The long middle of a swing arm is yours. Distances run from the arm's hinge axis. A root piece of box section, 60 wide, 100 high and 8 in the wall, ends at 340. A solid end block of 60 x 100 begins at 1,780. Both are already shaped to their hinges, and your part joins them for good, flush on all sides. Three hose clamps, each with one M3 screw, sit on its top at 420, 950 and 1,500. The worst loads are 3.8 kN m of upright bending at the inner end with the arm stretched out, and 1.9 kN m of twist with the elbow square. The shop's mill can't take a piece over 1 m. 120 a year.

Twist and bending together call for a closed section, and the two neighbours set its outside at 60 x 100. What is left to choose is the wall.

With 6 mm the section modulus is about 43 cm³, so 3.8 kN m makes 88 MPa even if nothing props the arm from below. The twist gives 1.9 kN m / (2 × 54 × 94 × 6) = 31 MPa of shear. S355 carries both with room for the butt welds at the ends. The wall also gives the M3 screws 6 mm of thread, so the clamps need no nuts inside a closed tube.

The piece is 1,440 long, too long for the mill. I keep it to two square saw cuts and three holes in the top wall, which are drilled and tapped by hand at 80, 610 and 1,160 from the inner end.

The model, in build123d:

```python
"""Arm tube."""

from build123d import *

ARM_L = 1870
ARM_TUBE = (60, 100, 6)
ARM_ROOT, ARM_END = 340, 90  # two short pieces are coped on the mill, and the long tube is butt-welded between them; both hinges are bored after the last weld
ARM_CLAMPS = (420, 950, 1500)
CLAMP_SCREW = 3
UP = (Align.CENTER, Align.CENTER, Align.MIN)


def box_section(width, height, wall, x=0):
    with BuildSketch(Plane.YZ.offset(x)) as section:
        RectangleRounded(width, height, 1.5 * wall)
        RectangleRounded(width - 2 * wall, height - 2 * wall, 0.5 * wall, mode=Mode.SUBTRACT)
    return section.sketch


with BuildPart() as tube:
    extrude(box_section(*ARM_TUBE, ARM_ROOT), ARM_L - ARM_ROOT - ARM_END)
    with Locations(*[(x, 0) for x in ARM_CLAMPS]):
        Cylinder(CLAMP_SCREW / 2, ARM_TUBE[1], align=UP, mode=Mode.SUBTRACT)  # M3

result = tube.part
```
